- One sheet of the iron tooth that closes each end of a linear motor's core. A stack is 50 mm high.
- Datum: the joint with the core; x outward, y up from the air-gap face.
- The core's yoke meets it at x = 0, from y = 20.5 to 25.9. A 3 mm key pin lies across the stack at (0, 23.2), half in each side.
- A weld groove over the joint, 3 mm wide and 0.8 deep, is shared equally.
- The housing's seat is at y = 26.7.
- The last coil and its film reach x = 0.05, below y = 20.5.
- A resin inlet begins at x = 6.
- An earth strap is welded to the outer face, over the top 7 mm.
- The two joints are 96 mm apart and the magnets 12 mm. The magnets' pulls on the core's two ends should cancel.
- 300,000 sheets a year.

At 300,000 a year this is a stamping, from 0.5 mm electrical steel that carries a bonding varnish; a stack is made up to its 50 mm under load, not by count, and takes about 100 sheets, as strip and varnish allow.

The tooth starts 1 mm from the joint, which leaves 0.95 mm beside the coil's film. It is 4.5 mm wide and ends at x = 5.5, half a millimetre short of the resin inlet.

The end pulls repeat with every magnet, so they should oppose when the ends are an odd number of half pitches apart. I stop the flat of the tip at x = 3: the two flats then end 96 + 6 = 102 mm apart, or 8.5 pitches. From there the tip slopes away at 35°, rising 1.75 mm, so the iron doesn't end abruptly. The cancelling is an estimate, to be tested on a force rig.

A half-round of 3.05 mm diameter takes the key pin. The step at the top is half of the weld groove, and the outer face is straight for the strap. Corners have 0.3 mm radii.

The model, in FreeCAD:

```python
"""End lamination."""

import FreeCAD as App
import Part
from FreeCAD import Vector
from math import radians, tan

PLATE_T = 4
COVER_T = 4.3
AIR_GAP, MOUNT_H = 0.5, 40
COIL_Z = PLATE_T + COVER_T + AIR_GAP
HOUSING_H = MOUNT_H - COIL_Z
ROOF = 4.5
CEILING = HOUSING_H - ROOF
SHEET_T = 0.5
SLOT_H = 20.5
PUNCH_R = 0.3
SEAM_W, SEAM_DEPTH = 3, 0.8  # groove over each joint for a laser seam, which joins the stacks and bonds every sheet to the earth strap
KEY_SEAT = 3.05
KEY_Z = (SLOT_H + CEILING - SEAM_DEPTH) / 2
END_SLOT, END_W, END_SLOPE, END_LAND = 1, 4.5, 35, 2  # the end teeth stand where the pulls of the core's two ends cancel
END_L = END_SLOT + END_W


def end_outline():
    """The end tooth slopes away from the magnets; x from the joint outward."""
    rise = (END_W - END_LAND) * tan(radians(END_SLOPE))
    return [(0, SLOT_H), (END_SLOT, SLOT_H), (END_SLOT, 0), (END_SLOT + END_LAND, 0), (END_L, rise), (END_L, CEILING),
            (SEAM_W / 2, CEILING), (SEAM_W / 2, CEILING - SEAM_DEPTH), (0, CEILING - SEAM_DEPTH)]


def lamination(outline, joints):
    points = [Vector(x, y, 0) for x, y in outline]
    blank = Part.Face(Part.makePolygon(points + points[:1]))
    sheet = blank.extrude(Vector(0, 0, SHEET_T))
    corners = [e for e in sheet.Edges if e.BoundBox.ZLength > SHEET_T / 2]
    sheet = sheet.makeFillet(PUNCH_R, corners)
    for x in joints:
        sheet = sheet.cut(Part.makeCylinder(KEY_SEAT / 2, SHEET_T + 2, Vector(x, KEY_Z, -1)))
    return sheet


def make_end_lamination():
    return lamination(end_outline(), (0,))


result = make_end_lamination()
Part.show(result)
```
